The stem carries a lever's quarter turn to the ball of a small vacuum valve, against about 0.16 N m of friction, and must not be able to come out of the body. Heights are from the ball's centre: the ball has a slot 3 mm wide with its floor at 5.8 mm; the body has a 9 mm recess ending in a shoulder at 9 mm, then a 6.5 mm bore, and an O-ring 6.5 × 1 seals round the stem up to 12.5 mm. There, on the body's outer flat, lies a PTFE washer 0.5 mm thick; the lever stands 0.1 mm clear of it and comes to rest on it when the vacuum draws the stem inward. The lever starts at 13.1 mm with a socket 5 mm across its two flats, which lie square to the slot, and 5.9 mm deep, and is held by an M3 × 8 screw whose head bears at 22 mm.

To keep the stem in the body it is put in from inside: an 8.5 mm flange meets the shoulder at 9 mm and can't pass the 6.5 mm bore. Shank and flange are turned from brass bar in one chucking, so the sealing surface runs true to the face that bears.

The shank is 6.45 mm across, 0.05 mm under its bore, with a fine finish for the O-ring. At the lower end two cuts across the flange leave a tongue 2.9 mm wide for the ball's slot. It ends at 6 mm, 0.2 mm clear of the slot's floor, and the washer under the lever lets it sink only 0.1 mm, so the stem never pushes the ball off its seats.

From 13.1 mm up to the top at 19 mm, two milled flats 4.95 mm apart drive the lever. The top is tapped M3, 6 mm deep, and the screw engages 5 mm of it.

The part in build123d (millimetres):

```python
"""Stem. Put in from inside the body, so that it can't blow out."""

from build123d import *

BREAK = 0.5  # on edges that a hand meets
VALVE_AF = 25
FLAT_Z = VALVE_AF / 2
SLOT_W = 3
STEM_BORE, LEVER_AF, STEM_TOP, FIT = 6.5, 5, 19, 0.05
STEM_D, STEM_AF = STEM_BORE - FIT, LEVER_AF - FIT
TONGUE_W, TONGUE_Z = SLOT_W - 2 * FIT, 6
FLANGE_D = 8.5
FLANGE_Z = 8.3
RECESS_Z = 9
WASHER_T = 0.5
END_FLOAT = 0.1
SCREW_D = 3
TAP_DEPTH = 6
HUB_Z = FLAT_Z + WASHER_T + END_FLOAT
UP = (Align.CENTER, Align.CENTER, Align.MIN)

with BuildPart() as stem:
    with Locations((0, 0, TONGUE_Z)):
        Cylinder(FLANGE_D / 2, RECESS_Z - TONGUE_Z, align=UP)
        Cylinder(STEM_D / 2, STEM_TOP - TONGUE_Z, align=UP)
    chamfer(stem.edges().sort_by(Axis.Z)[-1], BREAK)
    for across, turn, start, end in ((TONGUE_W, 90, TONGUE_Z, FLANGE_Z), (STEM_AF, 0, HUB_Z, STEM_TOP)):  # tongue; lever's flats
        with BuildSketch(Plane.XY.offset(start)):
            Circle(FLANGE_D)
            Rectangle(3 * FLANGE_D, across, turn, mode=Mode.SUBTRACT)
        extrude(amount=end - start, mode=Mode.SUBTRACT)
    with Locations((0, 0, STEM_TOP)):
        Hole(SCREW_D / 2, TAP_DEPTH)

result = stem.part
```
